A thumb presses this piece to free a drone's folding arm. It slides in a 5.6 mm hole in the hinge's top face, which is the datum. The hole guides it for 7.2 mm; below that is a pocket whose floor lies 17 mm under the face.

A hardened cross pin, 3 × 32 mm, has to be held at its middle. The pin's axis is 9 mm under the face at rest and moves 4.8 mm down. Slots in the hinge stop it at both ends and take the latch's load, so your piece only feels the spring and the thumb, 20 N at most.

The spring stands on the face round the stem. It is 7.4 mm outside, 6 mm inside and 11 mm high at rest. Greased, and used in rain-wet grass. We need 1,200 a year.

All the lengths follow from the spring and the pin. At rest the head's underside is 11 mm above the face and the pin 9 mm below it, so the cross hole lies 20 mm under the head. A further 2.8 mm of stem closes the hole at the end. Fully pressed, that end is 16.6 mm down, 0.4 mm off the pocket's floor.

The stem is 5.54 mm, which gives 0.06 mm of play in its guide and passes inside the spring. The head is 8 mm across and 2 mm thick: it covers the spring, and its 0.5 mm chamfer is kind to the thumb.

The cross hole is reamed to 2.97 mm, so the 3 mm pin presses in and needs no other fixing. About 1.3 mm of metal is left on each side, ample for 20 N.

I turn it from 303 stainless, which cuts well and stands wet grass. The hole is drilled in a jig.

CAD program (FreeCAD, mm):

```python
"""Latch button. The head stands on z = 0."""

import FreeCAD as App
import Part
from FreeCAD import Vector

LEAD_IN = 0.5
HINGE_TOP = 19
LATCH_Y = 10
BUTTON_D = 5.54
BUTTON_HEAD_D = 8
BUTTON_HEAD_T = 2
BUTTON_TAIL, BUTTON_CROSS_HOLE = 2.8, 2.97
SPRING_L = 11
BOX_W = 44
BUTTON_L = HINGE_TOP + SPRING_L - LATCH_Y + BUTTON_TAIL


def cross_hole(d, z):
    return Part.makeCylinder(d / 2, 2 * BOX_W, Vector(-BOX_W, 0, z), Vector(1, 0, 0))


head = Part.makeCylinder(BUTTON_HEAD_D / 2, BUTTON_HEAD_T)
stem = Part.makeCylinder(BUTTON_D / 2, BUTTON_L, Vector(0, 0, -BUTTON_L))
button = head.fuse(stem).removeSplitter()
rims = sorted(
    [e for e in button.Edges if isinstance(e.Curve, Part.Circle)],
    key=lambda e: e.CenterOfMass.z,
)
button = button.makeChamfer(LEAD_IN, [rims[0], rims[-1]])
button = button.cut(cross_hole(BUTTON_CROSS_HOLE, BUTTON_TAIL - BUTTON_L))

result = button
Part.show(result)
```
